Ceiling lamps glare on the windows of a tilting camera head, and this part shades them. From the tilt axis, the head is 144 mm wide and 41 mm high above it, its front face with the windows is 110 mm ahead and its rear cover ends 108 mm behind; the windows' clear openings reach from 17 mm below to 23 mm above the axis, and M3 threads wait in each side 70 mm ahead and behind, 32.5 mm up. An arm stands 7 mm from one side of the head, a lid 2 mm thick on the other side reaches 26 mm above the axis, and no point may lie more than 145 mm from the tilt axis, seen along it; a hand may push 100 N sideways on the front edge, and 100 a year are needed.

The shade has to reach forward, but the 145 mm limit caps it. I end it 134 mm ahead of the axis and 50.5 mm above, where its corner is 143 mm out. That is 24 mm beyond the windows, and it shades all of them from lamps more than about 70° up.

One strip of 1.5 mm 5052 sheet, bent twice at an 8 mm inside radius, makes roof and sides. It is 252 mm long, so it covers the rear as well. Inside it measures 144.4 mm: 0.2 mm a side is room for the powder coat on hood and head. Beside the arm 5.3 mm remain, and 3.6 mm at the screw heads. The sides end 27 mm above the axis, which leaves 1 mm over the lid.

A 100 N push at the front edge loads the front pair of screws with 100 x 204 / 140 = 146 N. The lower front corners are cut off at a slant, and the edges are broken before coating.

The part in CadQuery (millimetres):

```python
"""Hood."""

import cadquery as cq

THIN = 1.5
CLEAR = {3: 3.4, 4: 4.5, 5: 5.5, 6: 6.6}  # ISO 273, medium
HEAD_X = 72
HOOD_FRONT, HOOD_BACK, HOOD_TOP, HOOD_BOTTOM, HOOD_R = -134, 118, 50.5, 27, 8
HOOD_PLAY = 0.2  # a side: room for the powder on hood and housing
HOOD_X = HEAD_X + HOOD_PLAY + THIN
HOOD_SCREWS = [(y, 32.5) for y in (-70, 70)]

length, height = HOOD_BACK - HOOD_FRONT, HOOD_TOP - HOOD_BOTTOM
base = cq.Workplane("XY", origin=(0, HOOD_FRONT, HOOD_BOTTOM))

inside = (
    base.box(2 * (HOOD_X - THIN), length, height - THIN, centered=(True, False, False))
    .edges("|Y and >Z")
    .fillet(HOOD_R)
)
hood = (
    base.box(2 * HOOD_X, length, height, centered=(True, False, False))
    .edges("|Y and >Z")
    .fillet(HOOD_R + THIN)
    .cut(inside)
)

front_corners = (
    cq.Workplane("YZ")
    .polyline([(HOOD_FRONT, HOOD_BOTTOM), (HOOD_FRONT + 16, HOOD_BOTTOM), (HOOD_FRONT, HOOD_BOTTOM + 10)])
    .close()
    .extrude(HOOD_X, both=True)
)
screw_holes = (
    cq.Workplane("YZ")
    .pushPoints(HOOD_SCREWS)
    .circle(CLEAR[3] / 2)
    .extrude(HOOD_X, both=True)
)

result = hood.cut(front_corners).cut(screw_holes)
```
